A dry electronics housing on a seabed drill is a titanium tube, 160 mm inside and 220 outside, with six tapped M8 holes on a 196 mm circle in its end. This cap closes that end against 35 MPa of seawater and carries all the wiring.

Seven bulkhead connectors screw in from outside. They have M16 threads 18 mm long, and their bodies and plugs are 32 mm across, with room needed for fingers. Inside, the cap holds a tray of circuit boards by two M6 screws, 35 mm either side of the centre and 18.5 mm off it. The housing is opened on deck for service. Two a year.

Titanium grade 2 matches the tube, so there is no galvanic pair at the seal, and seawater doesn't pit the sealing faces.

The cap is a 30 mm flange with a 20 mm spigot, 50 mm thick over the bore. As a plate held at its edge it sees 1.24 × 35 × 80² / 50² = 111 MPa. The connectors stand on a 116 mm circle, 50.3 mm apart, which leaves 18 mm between bodies. Allowing for their 16 mm holes raises the stress to about 163 MPa, against a yield of 275.

The spigot is 159.9 mm and carries an O-ring of 4 mm cord in a groove that squeezes it by a fifth. At depth the sea presses the flange onto the tube, so the six M8 screws only hold it at the surface.

A housing that leaks at depth can come up with pressure shut inside, and each MPa of it pushes the cap off with 20 kN as someone undoes the screws on deck. An 8.5 mm hole right through, 20 mm off the centre on the side away from the tray's screws, lets it out. Its outer 20 mm are threaded M10 for a sealed relief valve that opens outward, and that the sea holds shut at depth. A valve that opens at 0.1 MPa still leaves 2 kN on the cap, so it is of the kind that can also be pulled open by hand, which is done before the screws are touched. That hole lies 40.9 mm from the nearest connectors, so the stress stays at about 163 MPa.

The tray's two threads are blind, so they open no path for water. The cap is turned from bar, then drilled and tapped.

The part in CadQuery (millimetres):

```python
"""Connector cap."""

import math
import cadquery as cq

PITCH = {3: 0.5, 4: 0.7, 5: 0.8, 6: 1, 8: 1.25, 10: 1.5, 12: 1.75, 16: 2, 20: 2.5}
CLEAR = {3: 3.4, 5: 5.5, 6: 6.6, 8: 9, 10: 11, 12: 13.5, 16: 17.5, 20: 22}
CAN_D = 220
CAN_BORE = 160
CAP_T = 30
CAP_SPIGOT = 20
CAN_SCREWS, CAN_PLUGS, PLUG_THREAD = (98, 6), (58, 7), 16  # circles: radius, count
TRAY = (370, 120, 3)
TRAY_HOLES = (-35, 35)
TRAY_HOLE_Z = 17
RELIEF_AT, RELIEF_THREAD = (-20, 0), 10  # the relief valve, clear of the tray's foot


def tap(d, depth):
    """A blind thread going up from the origin, drilled three pitches deeper."""
    pitch = PITCH[d]
    drill = d - pitch
    end = depth + 3 * pitch
    tip = end + drill / 2 * math.tan(math.radians(31))
    return (
        cq.Workplane("XZ")
        .polyline([(0, 0), (d / 2, 0), (d / 2, depth), (drill / 2, depth), (drill / 2, end), (0, tip)])
        .close()
        .revolve(360, (0, 0, 0), (0, 1, 0))
    )


spigot, groove = CAN_BORE - 0.1, CAN_BORE - 6.4
# (diameter, z)
profile = [
    (0, -CAP_SPIGOT), (spigot - 2, -CAP_SPIGOT), (spigot, 1 - CAP_SPIGOT),
    (spigot, -13.4), (groove, -13.4), (groove, -8), (spigot, -8), (spigot, 0),
    (CAN_D, 0), (CAN_D, CAP_T - 1), (CAN_D - 2, CAP_T), (0, CAP_T),
]

cap = (
    cq.Workplane("XZ")
    .polyline([(d / 2, z) for d, z in profile])
    .close()
    .revolve(360, (0, 0, 0), (0, 1, 0))
)

cap = (
    cap.faces(">Z")
    .workplane(origin=(0, 0, CAP_T))
    .polarArray(CAN_SCREWS[0], 0, 360, CAN_SCREWS[1])
    .hole(CLEAR[8])
)
cap = (
    cap.faces(">Z")
    .workplane(origin=(0, 0, CAP_T))
    .polarArray(CAN_PLUGS[0], 0, 360, CAN_PLUGS[1])
    .cboreHole(PLUG_THREAD - PITCH[PLUG_THREAD], PLUG_THREAD, 22)
)
for y in TRAY_HOLES:
    cap = cap.cut(tap(6, 12).translate((TRAY_HOLE_Z + TRAY[2] / 2, y, -CAP_SPIGOT)))
cap = (
    cap.faces(">Z")
    .workplane(origin=(0, 0, CAP_T))
    .pushPoints([RELIEF_AT])
    .cboreHole(RELIEF_THREAD - PITCH[RELIEF_THREAD], RELIEF_THREAD, 20)
)

result = cap
```
